- One of the rods that keep a robot's wrist level; it travels with the upper arm, so its mass counts against the payload.
- Two parallel pivots, 1,025 mm apart. Datum: the rod's middle plane.
- Each pivot: a sealed roller bearing, 30 × 55 × 34, centred on that plane. It must not creep sideways.
- One end turns in a fork 54 mm open. The other turns on an overhung pin, with a face 27 mm to the left of the plane; on the right a cap with a 55 mm spigot, 4.5 mm deep, closes it.
- Bearings go in from the right.
- Load: 9 kN, pull or push, along the rod.
- Dust, and water from a hose; 300 a year.

Push decides this rod, since a slender one buckles. The shank is 46 × 30 mm with a flute 4 mm deep in each side. Across its thin way it has about 64,000 mm⁴, so it buckles at π² × 72,000 × 64,000 / 1,025² = 43 kN, nearly five times the load. Aluminium is therefore enough and keeps the moving mass down.

Sand casting gives flutes, flared necks and eyes together. The eyes are cast solid, then faced and bored.

Each eye is 92 mm across and 48 mm wide, which leaves 3 mm on each side in the fork. The 55 mm bore enters from the right and stops at a shoulder with a 49 mm throat. A groove for a circlip holds the bearing against it. Outside the groove nearly 5 mm of bore remains, which takes the cap's spigot.

Two 6.6 mm holes near the eyes take the screws that hold the casting while it is machined.

CAD program (build123d, mm):

```python
"""Upper rod."""

import math
from collections import namedtuple
from functools import cache
from build123d import *

Drilling = namedtuple("Drilling", "at along d depth flat tap pitch thread sink ream", defaults=(False, 0, 0, 0, 0, False))
Seat = namedtuple("Seat", "at out pad steps cored", defaults=((), 0))  # a faced pad's radius, its bores (d, depth), the hole as cast
Bearing = namedtuple("Bearing", "bore d width")
Z = Vector(0, 0, 1)
SIDES = (1, -1)
UPPER_ARM = 1025
DRAFT = 1.5
LEAD_IN = 0.8
HOUSING_FIT = 0.03
CLEARANCE = {3: 3.2, 4: 4.5, 6: 6.6, 8: 9, 10: 11, 12: 13.5, 16: 17.5, 20: 22}
ROD_BEARING = Bearing(30, 55, 34)
CIRCLIP = Bearing(48, 58, 2)
EYE_R, EYE_HALF, EYE_THROAT = 46, 24, 49
LEVEL_ROD = (23, 15)
DOGLEG_AT = 230
DOGLEG_R = 250
FLUTE, FLUTE_START = (10, 4), 92  # half width and depth of the levelling rods' flutes, and their distance from the eyes


def cleared(at, along, size, depth):
    return Drilling(Vector(at), along, CLEARANCE[size], depth)


def tooling(places, along, depth):
    return [cleared(p, along, 6, depth) for p in places]  # for the screws that hold a casting on the mill


def eye_seats(length):
    bores = {-1: (ROD_BEARING.d - HOUSING_FIT, EYE_HALF + ROD_BEARING.width / 2), 1: (EYE_THROAT, EYE_HALF - 10)}
    return [Seat(Vector(x, 0, s * EYE_HALF), Z * s, EYE_R - 6, [bores[s]]) for s in SIDES for x in (0, length)]


UPPER_ROD_HOLES = tooling([(x, 0, LEVEL_ROD[1]) for x in (64, UPPER_ARM - 64)], -Z, 2 * LEVEL_ROD[1] + 1)
RACE = ROD_BEARING.width / 2


def outline(circles, inset=0.0, z=0.0):
    """The closed line of arcs and tangents round a row of circles."""
    circles = [(Vector(x, y, z), r - inset) for x, y, r in circles]
    if len(circles) == 1:
        return Wire.make_circle(circles[0][1], Plane(circles[0][0]))
    pairs = list(zip(circles, circles[1:] + circles[:1]))
    ways = [math.atan2((b - a).Y, (b - a).X) + math.asin((r - s) / (b - a).length) for (a, r), (b, s) in pairs]
    edges = []
    for k, ((a, r), (b, s)) in enumerate(pairs):
        sweep = (ways[k] - ways[k - 1]) % math.copysign(math.tau, r)
        out = [Vector(math.sin(t), -math.cos(t)) for t in (ways[k - 1], ways[k - 1] + sweep / 2, ways[k])]
        edges += [Edge.make_three_point_arc(*(a + n * r for n in out)), Edge.make_line(a + out[2] * r, b + out[2] * s)]
    return Wire(edges)


def slab(circles, z0, z1, edge=0, on=Plane.XY, draft=DRAFT, parting=0):
    """An outline from z0 to z1, drafted away from the parting, with rounded edges."""
    z0, z1 = sorted((z0, z1))
    widest = min(max(parting, z0), z1) if draft else z0
    solid = Solid.make_loft([outline(circles, abs(z - widest) * math.tan(math.radians(draft)), z) for z in sorted({z0, widest, z1})], ruled=True)
    if edge:
        ends = solid.edges().group_by(Axis.Z)
        solid = solid.fillet(edge, [*ends[0], *ends[-1]])
    return on.location * solid


def spun(points, at=(0, 0, 0), along=Z):
    """A profile of (radius, height) turned about an axis."""
    section = Face(Wire.make_polygon([(r, 0, z) for r, z in points]))
    return Plane(at, z_dir=along).location * Solid.revolve(section, 360, Axis.Z)


def ring(d, z0, z1, bore=0, at=(0, 0, 0), along=Z):
    return spun([(bore / 2, z0), (d / 2, z0), (d / 2, z1), (bore / 2, z1)], at, along)


def cut(*solids):
    add(list(solids), mode=Mode.SUBTRACT)


def drill(holes):
    """Drilled holes end in the drill's point; threads stand at their major diameter."""
    for d in dict.fromkeys(h.d for h in holes):
        tools = []
        for h in (h for h in holes if h.d == d):
            mouth = [(0, 0), (h.tap / 2, 0), (h.tap / 2, h.thread), (d / 2, h.thread)] if h.tap else [(0, -1), (h.sink / 2 + 1, -1), (d / 2, (h.sink - d) / 2)] if h.sink else [(0, 0), (d / 2, 0)]
            tools.append(spun([*mouth, (d / 2, h.depth), (0, h.depth + (0 if h.flat else 0.3 * d))], h.at, h.along))
        cut(*tools)


def pads(seats, stock, height=12):
    """The raised faces that are machined."""
    for s in seats:
        add(slab([(0, 0, s.pad)], -height, stock, on=Plane(s.at, z_dir=s.out), parting=-height))


def bore(seats):
    """Stepped bores with a lead-in."""
    for s in (s for s in seats if s.steps):
        points, top = [(0, 0), (s.steps[0][0] / 2 + LEAD_IN, 0)], LEAD_IN
        for d, depth in s.steps:
            points, top = [*points, (d / 2, -top), (d / 2, -depth)], depth
        cut(spun([*points, (0, -top)], s.at, s.out))


@cache
def rod_skin(length, section, dogleg=0, stock=0):
    """A shank that flares into two eyes, fluted on both sides. This rod is straight: its dogleg is 0."""
    w, t = section
    if dogleg:
        knees = [(x, DOGLEG_R - dogleg) for x in (DOGLEG_AT, length - DOGLEG_AT)]
        shank = [(0, 0, w + 8), *((*k, DOGLEG_R + w) for k in knees), (length, 0, w + 8), *((*k, w - DOGLEG_R) for k in knees[::-1])]
        drop = FLUTE_START * math.tan(math.asin(DOGLEG_R / math.hypot(*knees[0])) - math.atan2(DOGLEG_R - dogleg, DOGLEG_AT))
        flute = [(FLUTE_START, -drop, FLUTE[0]), *((*k, DOGLEG_R + FLUTE[0]) for k in knees), (length - FLUTE_START, -drop, FLUTE[0]), *((*k, FLUTE[0] - DOGLEG_R) for k in knees[::-1])]
    else:
        necks = [(x, w + 150, -150) for x in (110, length - 110)]
        shank = [(0, 0, EYE_R - 6), *((x, -y, r) for x, y, r in necks), (length, 0, EYE_R - 6), *necks[::-1]]
        flute = [(x, 0, FLUTE[0]) for x in (FLUTE_START, length - FLUTE_START)]
    with BuildPart() as skin:
        add(slab(shank, -t, t, t - 6, draft=3))
        if section == LEVEL_ROD:
            cut(*(slab(flute, s * (t - FLUTE[1]), s * (t + 4), 2.5, draft=10, parting=s * EYE_HALF) for s in SIDES))
        add([slab([(x, 0, EYE_R)], -EYE_HALF + 2, EYE_HALF - 2, 4) for x in (0, length)])
        pads(eye_seats(length), stock)
    return skin.part


length = UPPER_ARM
section = LEVEL_ROD
dogleg = 0
holes = UPPER_ROD_HOLES

with BuildPart() as link:
    add(rod_skin(length, section, dogleg))
    bore(eye_seats(length))
    cut(*(ring(CIRCLIP.d, -RACE - CIRCLIP.width - 0.15, -RACE, at=(x, 0, 0)) for x in (0, length)))  # groove of DIN 472
    drill(holes)

result = link.part
```
